- This part keeps a motor's rotor from sliding rearward, and its position on the shaft sets the rotor's end play to 0.1 mm.
- It sits on a hardened, ground 3 mm shaft.
- Behind it lies a 0.2 mm shim of 4.4 mm outside diameter, then the inner ring of a shielded ball bearing, also 4.4 mm.
- Measured forward from the bearing's face: a fixed 7 mm bore surrounds the shaft, and a pinion begins at 6.6 mm.
- Axial load: 20 N when a packed unit is dropped. It turns at 6,000 rpm.
- It is fitted once the rotor is in place, against a feeler, so it must hold at any place along the shaft.
- Needed: 3,000 a year.

Since the end play is set with a feeler, a groove and clip would fix the position too early. A plain pressed ring can stop anywhere.

I turn it from brass C360, which is soft enough to slide over the hardened shaft without scoring it, and ream the bore to 2.97 mm for 0.03 mm of interference. The ring is 2 mm wide; its 0.2 mm chamfers leave 1.6 mm of grip. Even at a modest 100 MPa of contact pressure it holds 0.12 × 100 × π × 3 × 1.6 = 180 N, nine times the drop load. That leaves room for what the brass loses when the motor is hot.

The outside is 5 mm. This covers the 4.4 mm shim fully and still turns with 1 mm clear in the 7 mm bore. All edges are broken, so the ring starts straight and sheds no burr into the bearing.

The part in CadQuery (millimetres):

```python
"""Retaining ring."""

import cadquery as cq

EDGE = 0.2  # broken edge
TIGHT = 0.03
RETAINER_D, RETAINER_W = 5, 2
SHAFT_D = 3

ring = (
    cq.Workplane("XY")
    .circle(RETAINER_D / 2)
    .circle((SHAFT_D - TIGHT) / 2)
    .extrude(RETAINER_W)
    .edges("%CIRCLE")
    .chamfer(EDGE)
)

result = ring
```
